A plush walking puppy needs a lid for its hard torso that also steadies the neck and holds the speaker. x runs to the tail, y to the right, z up from the floor, in mm.

- Lower half: joint at z 75, outline x −72 to 73, y ±37. 2.6 × 10 tapping screws come up at x −30 and 34, y ±40, heads seated at z 72.5.
- Two 3 mm rods along y, 76 long, at x −48 and 53, z 75; the rear one floats 1 mm each way.
- Neck: a 25.2 mm disc, top at z 125, axis through x −55 at z 116, leaning 3° forward. It pushes sideways with 250 N. The coat's neck hole is 30 mm.
- Tail staff: 4.4 × 9 mm, pivot x 58, z 104, rocking 21° each way.
- Tail housing below reaches z 109.5; the coat begins at z 115 along the back.
- Speaker: 28 mm across, 5 deep, facing up.
- Cord relief: 5 mm neck, right wall, x −20, z 75.
- Yearly need: 100,000.

The roof has 5.5 mm between tail housing and coat. A 1.5 mm wall with its top at z 112.5 leaves 1.5 mm over the housing.

It is injection moulded in ABS, drafted 1° to draw off a single core, with rounded eaves under the coat. The neck's disc stands 12.5 mm above the roof, so a tube rises to meet it. Its bore is 25.45 mm at the top, 0.12 mm clear all round, and its 28.5 mm outside passes the coat's hole. The disc then bears on the tube and not only on the neck's foot.

The staff sweeps 8.1 mm each way at roof height, so its opening is 19 mm long and 7 mm wide. A ring under the roof centres the speaker below 19 holes of 3.2 mm. The four lugs stand outside the walls with 8.5 mm deep pilots, which give the screws 7.5 mm of hold. Half seats close over the rods and the cord's neck.

The part in CadQuery (millimetres):

```python
"""Upper shell."""

import math
import cadquery as cq

FRONT_X, REAR_X, HIP_Z = -48, 53, 75  # the rods that guide the front legs and carry the rear ones
TAIL_X = 58
NECK_X, NECK_Z, NECK_LEAN = -55, 116, 3  # middle of the collar; the neck leans forward
LEFT, RIGHT = -1, 1
WALL, DRAFT = 1.5, 1
PLAY = 0.25  # between moulded faces that run on each other
LARGE_SCREW = 2.6
PILOT = 0.8  # of the screw
ROD_D = 3
ROD_L = 76
ROD_FLOAT = 1  # each way: the front rod locates the drive, and the rear one lies in slots, which take 0.45 of tolerance and 0.5 of the nylon's swelling
STEADY_D, STEADY_Z = 25.2, NECK_Z + 9
TORSO_X = (-72, 73)
TORSO_HALF = 37
TORSO_R = (13, 8)
ROOF_Z = 112.5
EAVES_Z, EAVES_R, ROOF_INSET = 96, (20, 15), (5, 6, 16)  # corner radii front and rear; insets front, rear and side
TORSO_LUGS = [(x, side * (TORSO_HALF + 3)) for x in (-30, 34) for side in (LEFT, RIGHT)]
LUG_H = 8.5
SPEAKER_X, GRILLE_D, GRILLE_PITCH = 14, 3.2, 4.6
SPEAKER_Z = ROOF_Z - WALL - 1
CORD_X = -20
STOP_NECK = 5
SPEAKER_D = 28


def polar(radius, angle):
    return radius * math.cos(math.radians(angle)), radius * math.sin(math.radians(angle))


def post(d, root, tip, at=(0, 0), draft=DRAFT):
    """A round of that diameter at its tip, which grows toward its root."""
    grow = (tip - root) * math.tan(math.radians(draft))
    return cq.Workplane(obj=cq.Solid.makeCone(d / 2 + grow, d / 2, tip - root, cq.Vector(*at, root)))


def turned(profile, origin=(0, 0, 0), plane="XZ"):
    """A solid about the plane's y axis from points (r, height)."""
    return cq.Workplane(plane, origin=origin).polyline(profile).close().revolve(360, (0, 0, 0), (0, 1, 0))


def pilot(screw, mouth, bottom, at):
    r, taper = PILOT * screw / 2, (bottom - mouth) * math.tan(math.radians(DRAFT / 2))
    profile = [(0, mouth), (screw / 2, mouth), (r + 0.02, mouth + 0.4), (r + 0.02 - taper, bottom), (0, bottom)]
    return turned(profile, (*at, 0))


def steady_at():
    """Where the neck's axis passes through the top of the roof's tube."""
    return NECK_X + (NECK_Z - STEADY_Z) * math.tan(math.radians(NECK_LEAN)), 0


def torso_plan(z, front, rear, side, radii):
    x0, x1, half = TORSO_X[0] + front, TORSO_X[1] - rear, TORSO_HALF - side
    r0, r1 = radii
    return (
        cq.Workplane("XY", origin=(0, 0, z))
        .moveTo(x0 + r0, -half)
        .lineTo(x1 - r1, -half)
        .tangentArcPoint((r1, r1))
        .lineTo(x1, half - r1)
        .tangentArcPoint((-r1, r1))
        .lineTo(x0 + r0, half)
        .tangentArcPoint((-r0, -r0))
        .lineTo(x0, r0 - half)
        .tangentArcPoint((r0, -r0))
        .close()
        .val()
    )


def upper_body(inset):
    wires = [torso_plan(HIP_Z, inset, inset, inset, [r - inset for r in TORSO_R])]
    for slope in range(0, 91, 15):
        out, up = polar(1, slope)
        lean = inset * out + (EAVES_Z - HIP_Z) * math.tan(math.radians(DRAFT)) + 0.5 * up
        radii = [r - lean - 4 * (1 - out) for r in EAVES_R]
        wires.append(torso_plan(EAVES_Z + (ROOF_Z - EAVES_Z - inset) * up, *(lean + (1 - out) * room for room in ROOF_INSET), radii))
    walls = cq.Workplane(obj=cq.Solid.makeLoft(wires[:2], True))
    roof = cq.Workplane(obj=cq.Solid.makeLoft(wires[1:]))
    return walls.union(roof)


def rod_seats(d, half):
    depth = half - (TORSO_HALF - WALL)
    slot = cq.Sketch().rect(d + 2 * ROD_FLOAT, d).vertices().fillet(d / 2 - 0.01)
    front = cq.Workplane("XZ", origin=(FRONT_X, half, HIP_Z)).circle(d / 2).extrude(depth)
    rear = cq.Workplane("XZ", origin=(REAR_X, half, HIP_Z)).placeSketch(slot).extrude(depth)
    seats = front.union(rear)
    return seats.union(seats.mirror("XZ"))


def cord_notch():
    """A hole through the wall with a lead-in at both ends."""
    r, low, high, lead = (STOP_NECK + 0.1) / 2, -0.3, WALL + 0.3, 0.5
    profile = [(0, low), (r + lead, low), (r, low + lead), (r, high - lead), (r + lead, high), (0, high)]
    return turned(profile, (CORD_X, TORSO_HALF - WALL, HIP_Z), "XY")


# outside, with the lugs and the rods' seats
shell = upper_body(0)
for lug in TORSO_LUGS:
    shell = shell.union(post(2 * LARGE_SCREW + 0.6, HIP_Z, HIP_Z + LUG_H, lug))
ribs = (
    cq.Workplane("XY", origin=(0, 0, HIP_Z))
    .pushPoints([(x, y - math.copysign(2.2, y)) for x, y in TORSO_LUGS])
    .rect(3.6, 3.4)
    .extrude(LUG_H - 0.4, taper=DRAFT / 2)
)
below = cq.Workplane("XY", origin=(0, 0, HIP_Z - 5)).box(200, 120, 10)
shell = shell.union(ribs).union(rod_seats(ROD_D + 3, ROD_L / 2 + 1.6).cut(below))
shell = shell.union(post(STEADY_D + PLAY + 2 * WALL, EAVES_Z + 2, STEADY_Z, steady_at(), DRAFT / 2))

# inside
shell = shell.cut(upper_body(WALL)).cut(rod_seats(ROD_D + 0.1, ROD_L / 2 + 0.2)).cut(cord_notch())

# the speaker's ring
r, top = SPEAKER_D / 2, ROOF_Z - WALL / 2
ring = [(r - 2, top), (r - 1.95, SPEAKER_Z), (r + 0.1, SPEAKER_Z), (r + 0.2, SPEAKER_Z - 2), (r + 1.2, SPEAKER_Z - 2), (r + 1.3, top)]
shell = shell.union(turned(ring, (SPEAKER_X, 0, 0)))

# for the neck, the tail and the speaker's sound
grille = [(SPEAKER_X + GRILLE_PITCH * (i + j / 2), GRILLE_PITCH * j * math.sqrt(3) / 2) for i in range(-2, 3) for j in range(-2, 3) if abs(i + j) <= 2]
neck_bore = post(STEADY_D + PLAY, EAVES_Z + 7, STEADY_Z, steady_at(), DRAFT / 2)
tail_slot = cq.Workplane("XY", origin=(TAIL_X, 0, ROOF_Z - 8)).rect(7, 19).extrude(9).edges("|Z").fillet(2)
sound_holes = cq.Workplane("XY", origin=(0, 0, ROOF_Z - 8)).pushPoints(grille).circle(GRILLE_D / 2).extrude(9)
shell = shell.cut(neck_bore).cut(tail_slot).cut(sound_holes)

for lug in TORSO_LUGS:
    shell = shell.cut(pilot(LARGE_SCREW, HIP_Z, HIP_Z + LUG_H, lug))

result = shell
```
